- This gear turns freely on the shank of a servo's output shaft, between the first and third gears of the train.
- Shank 1.386 mm, with a 0.15 mm fillet where it meets the output wheel.
- Datum: the bush face that it runs on, z upward. The output wheel's underside is at z 2.04. End play 0.04 mm at each face.
- Input: 11-tooth pinion, module 0.12, shift +0.5 module, from z -0.16 to 0.80.
- Output: 42-tooth wheel, module 0.15, shift -0.5 module, from z 0.84 to 1.84.
- Both mates turn about one axis, 4.2 mm away. Pressure angle 20°.
- The case leaves a round room of 7.4 mm.
- 17 mN m at stall, 2,000 rpm, both directions, in grease. Smallest hob in the shop: module 0.3.
- 10,000 a year.

With both mates on one axis, the 4.2 mm centres fix both tooth counts: 70 - 11 = 59 for the wheel and 56 - 42 = 14 for the pinion. The wheel is then 7.22 mm across and clears the room by 0.09 mm.

Wheel and pinion are one injection moulding in stainless steel 420, hardened. The wheel is 0.6 mm thick, which leaves 0.2 mm to the wheel above. The pinion carries 17 / 1.05 = 16 N, with 0.215 mm of metal between its root and the bore.

The bore is 1.4 mm, for 0.014 mm of play on the shank, and is sorted on a plug gauge. Its lead-in at the pinion's end is 0.15 mm, as large as the shank's fillet. Without it the gear would ride up on the fillet and lose its end play.

CAD program (CadQuery, mm):

```python
"""Second gear. Its lead-in clears the shank's fillet.

The wheel's underside is at z = 0 here, which is z 0.04 from the bush face, with the end play shared between both faces.
"""

import math
import cadquery as cq

HEIGHT = 21.45
LEAD_IN = 0.15
STAGES = [(0.12, 10, 40), (0.12, 11, 59), (0.15, 14, 42), (0.2, 10, 32)]
BACKLASH = [0.024, 0.024, 0.02, 0.016]  # takes up the sintered teeth's scatter; it comes off the wheels
FACES = [0.5, 0.6, 1.0, 2.0]
PRESSURE_ANGLE = 20
SHIFT, PINION_DEPTHS, WHEEL_DEPTHS = 0.5, (0.9, 1.4), (1.1, 1.25)  # in modules: (addendum, dedendum)
BEARING_W = 2.5
LIP_T = 0.4
BEARING_Z = HEIGHT - LIP_T - BEARING_W
ABUTMENT_H = 0.55
END_PLAY = 0.04
WHEEL_GAP = 0.2
OUTPUT_Z = BEARING_Z - ABUTMENT_H - FACES[3]
THIRD_Z = OUTPUT_Z - WHEEL_GAP - FACES[2]
SECOND_Z = THIRD_Z - WHEEL_GAP - FACES[1]
SECOND_L = OUTPUT_Z - END_PLAY - SECOND_Z
SHANK_BORE = 1.4


def gear_outline(module, teeth, shift, depths, thinning, first_tooth):
    """Involute teeth; each root is one arc, tangent to both flanks. first_tooth is the angle at which one tooth points."""
    alpha, pitch_r, (addendum, dedendum) = math.radians(PRESSURE_ANGLE), module * teeth / 2, depths
    base_r, tip_r, root_r = pitch_r * math.cos(alpha), pitch_r + module * (addendum + shift), pitch_r - module * (dedendum - shift)
    thickness = module * (math.pi / 2 + 2 * shift * math.tan(alpha)) - thinning

    def half_angle(r):
        roll = math.acos(min(base_r / r, 1))
        return thickness / (2 * pitch_r) + math.tan(alpha) - alpha - math.tan(roll) + roll

    def polar(r, angle):
        return r * math.cos(angle), r * math.sin(angle)

    # The root's arc meets the flank at foot_r: on the straight part under the base circle, or else on the involute
    half_gap = math.pi / teeth - half_angle(base_r)
    round_r = root_r * math.sin(half_gap) / (1 - math.sin(half_gap))
    foot_r = (root_r + round_r) * math.cos(half_gap)
    if foot_r > base_r:
        for _ in range(10):
            roll = math.acos(base_r / (root_r + round_r))
            round_r = base_r * (half_gap + math.tan(roll) - roll)
        foot_r = math.hypot(base_r, base_r * math.tan(roll) - round_r)
    start_r = max(base_r, foot_r)
    radii = [start_r + (tip_r - start_r) * f for f in (0, 0.15, 0.4, 0.7, 1)]
    step, foot = 2 * math.pi / teeth, half_angle(start_r)

    outline = cq.Workplane("XY").moveTo(*polar(foot_r, math.radians(first_tooth) - foot))
    for k in range(teeth):
        middle = math.radians(first_tooth) + k * step
        rising = [polar(r, middle - half_angle(r)) for r in radii]
        falling = [polar(r, middle + half_angle(r)) for r in reversed(radii)]
        if foot_r < start_r:
            outline = outline.lineTo(*rising[0])
        outline = (
            outline.spline(rising[1:], includeCurrent=True)
            .threePointArc(polar(tip_r, middle), falling[0])
            .spline(falling[1:], includeCurrent=True)
        )
        if foot_r < start_r:
            outline = outline.lineTo(*polar(foot_r, middle + foot))
        outline = outline.threePointArc(polar(root_r, middle + step / 2), polar(foot_r, middle + step - foot))
    return outline.close()


def pinion_outline(stage, mate):
    """A tooth points at the mating wheel, which lies at the angle mate."""
    module, teeth, _ = STAGES[stage]
    return gear_outline(module, teeth, SHIFT, PINION_DEPTHS, 0, mate)


def wheel_outline(stage, mate):
    """A gap faces the mating pinion, which lies at the angle mate."""
    module, _, teeth = STAGES[stage]
    return gear_outline(module, teeth, -SHIFT, WHEEL_DEPTHS, BACKLASH[stage], mate + 180 / teeth)


stage = 1
driven_from = 0
drives_toward = 0
length = SECOND_L
bore = SHANK_BORE
lead_in = LEAD_IN

wheel = wheel_outline(stage, driven_from).extrude(FACES[stage])
pinion = pinion_outline(stage + 1, drives_toward).extrude(length - FACES[stage]).translate((0, 0, FACES[stage]))

result = (
    wheel.union(pinion)
    .faces(">Z")
    .workplane(origin=(0, 0, length))
    .cskHole(bore, bore + 2 * lead_in, 90)
)
```
